The nose of a small floor-cleaning robot rests on one trailing roller. This piece holds the roller and swivels with it. Heights are from the floor, distances from the swivel axis.

- Swivel: a 4 mm steel stem, fixed in this piece, with a head 6.4 mm across and 1.2 mm thick at its lower end. It turns in the robot's body.
- Room: a round well, 44 mm across at its mouth and 43.3 mm at its roof, which lies at 28.4 mm and takes the thrust.
- Roller: a barrel 23 mm across and 20 mm wide on a loose 3 x 30 mm pin, 7 mm behind the swivel and 11.5 mm high. Users take it out by hand to clear hair.
- An infrared sensor in the roof looks down at the roller through two openings, 4.4 x 5 mm, 10.8 mm behind the swivel and 6.2 mm either side.
- Load: 18 N if the robot is set down nose first. It meets sills of 7 mm.
- 30,000 a year.

The piece must slide under load and also give a little when the pin snaps in, so it is moulded in acetal.

It is a disc 42 mm across, which leaves about 0.7 mm a side at its top edge. Only a boss 8 mm across touches the roof, so thrust friction acts on a small radius. The stem's head is sunk into the pocket's roof, clear of the roller.

The pin enters two slots from below. Each narrows from 4 mm at the underside to a pair of lips 2.9 mm apart, only 1.2 mm long, so a thumb can force the 3 mm pin past them. The robot's weight pushes the pin up into its seats, away from the lips: 18 N / (2 x 3 x 4.4 mm) = 0.7 MPa. Blind slot ends keep the pin from wandering sideways.

A 17 x 9 mm window serves the sensor. The underside is domed, so its rim rides up on a sill. Coring from above keeps the walls thin.

CAD program (CadQuery, mm):

```python
"""Caster carrier."""

import math
import cadquery as cq

LOW_DRAFT = 0.6
CORNER = 1
THIN_CORNER = 0.8
CARRIER_D = 42
TRAIL = 7
ROLLER_D = 23
ROLLER_W = 20
WELL_ROOF = 28.4
STEM_D = 4
CARRIER_TOP = 27
ROLLER_PIN = (3, 30)
PIN_MOUTH, PIN_THROAT, PIN_LIP_L = 4.4, 2.9, 1.2  # the slots for the roller's pin


def level(z, x=0, y=0):
    return cq.Workplane("XY", origin=(x, y, z))


def outline(points):
    """A polygon; a third number rounds that corner."""
    corners = [p[:2] for p in points]
    sketch = cq.Sketch().polygon(corners + corners[:1])
    for x, y, radius in (p for p in points if len(p) > 2):
        sketch = sketch.reset().vertices(cq.selectors.NearestToPointSelector((x, y, 0))).fillet(radius)
    return sketch.reset()


def drafted(profile, z0, z1):
    """Lofts profile(inset) from z0 to z1, where the mould's draft has made it narrower."""
    inset = abs(z1 - z0) * math.tan(math.radians(LOW_DRAFT))
    end = profile(inset).moved(cq.Location(cq.Vector(0, 0, z1 - z0)))
    return level(z0).placeSketch(profile(0), end).loft(ruled=True)


def turned(points):
    """Revolves a section of (radius, z) about z."""
    return cq.Workplane("YZ").placeSketch(outline(points)).revolve(360, (0, 0, 0), (0, 1, 0))


def roller_pocket(grow, inset=0):
    return (
        cq.Sketch()
        .push([(0, TRAIL + 4)])
        .rect(ROLLER_W + 1 + 2 * grow - 2 * inset, ROLLER_D + 12 - 2 * inset)
        .reset()
        .circle(CARRIER_D / 2 - 1.4 + 2 * grow - inset, mode="i")
        .push([(0, TRAIL + 12)])  # its front follows the barrel
        .circle(ROLLER_D + 1.2 + grow - inset, mode="i")
        .reset()
        .vertices()
        .fillet(CORNER + grow - inset)
        .reset()
    )


def room_plan(inset):
    return (
        cq.Sketch()
        .circle(CARRIER_D / 2 - 1.6 - inset)
        .face(roller_pocket(1.5, -inset), mode="s")
        .push([(0, TRAIL + 15.6)])
        .rect(50, 20 + 2 * inset, mode="s")
        .reset()
        .clean()
        .vertices(">Y")
        .fillet(CORNER + 0.2 - inset)
        .reset()
    )


def sensor_view(inset):
    return (
        cq.Sketch()
        .push([(0, TRAIL + 4.5)])
        .rect(17 - 2 * inset, 9 - 2 * inset)
        .reset()
        .vertices()
        .fillet(2 - inset)
        .reset()
    )


STEM_HEAD = (3.2, 1.2)
STEM_FOOT = ROLLER_D + 1 + STEM_HEAD[1]

r, axle, roof = CARRIER_D / 2, ROLLER_D / 2, ROLLER_D + 1
mouth, throat, seat = PIN_MOUTH / 2, PIN_THROAT / 2, ROLLER_PIN[0] / 2
lip_end, slot_end = ROLLER_W / 2 + 0.6 + PIN_LIP_L, ROLLER_PIN[1] / 2 + 0.3

room = (
    drafted(room_plan, CARRIER_TOP, 6)
    .intersect(turned([(0, 8.8), (13.5, 8.8, 4), (r, 14.8), (r, CARRIER_TOP), (0, CARRIER_TOP)]))
    .cut(level(6, y=TRAIL + 2).rect(CARRIER_D, 10.4).extrude(axle + 3.2 - 6, taper=LOW_DRAFT))
    .edges("not >Z")
    .fillet(THIN_CORNER)
)

carrier = turned([(0, 6.5), (14.5, 6.5, 8), (r - 0.2, 12.4, 4), (r, CARRIER_TOP), (0, CARRIER_TOP)])
carrier = carrier.cut(room)
carrier = carrier.cut(level(6, y=TRAIL + 1).circle(33 / 2).extrude(1.2, taper=20))  # flat round the roller
carrier = carrier.union(level(CARRIER_TOP).circle(8 / 2).extrude(WELL_ROOF - CARRIER_TOP))
carrier = carrier.cut(
    drafted(lambda inset: roller_pocket(0.1, inset), 6, roof).faces(">Z").edges().fillet(THIN_CORNER)
)
carrier = carrier.cut(drafted(sensor_view, roof, CARRIER_TOP))  # the sensor's view of the roller

# The roller's pin lies in two slots; a thumb snaps it past the short lips at their inner ends, and it pulls out for cleaning
slots = (
    cq.Workplane("YZ", origin=(0, TRAIL, axle))
    .circle(seat)
    .extrude(slot_end, both=True)
    .polyline([(-mouth, 6 - axle), (mouth, 6 - axle), (throat, -1), (throat, 0), (-throat, 0), (-throat, -1)])
    .close()
    .extrude(slot_end, both=True)
)
wide_end = (
    cq.Workplane("YZ", origin=(lip_end, TRAIL, 0))
    .polyline([(-mouth, 6), (mouth, 6), (seat, axle), (-seat, axle)])
    .close()
    .extrude(slot_end - lip_end)
)
carrier = carrier.cut(slots).cut(wide_end).cut(wide_end.mirror("YZ"))

# The stem's head is sunk in the roof, clear of the roller
carrier = carrier.cut(level(roof).circle(STEM_HEAD[0] + 0.15).extrude(STEM_HEAD[1]))
bore = (STEM_D - 0.06) / 2
carrier = carrier.cut(
    turned([(0, STEM_FOOT), (bore + 0.3, STEM_FOOT), (bore, STEM_FOOT + 0.3), (bore, WELL_ROOF), (0, WELL_ROOF)])
)

result = carrier
```
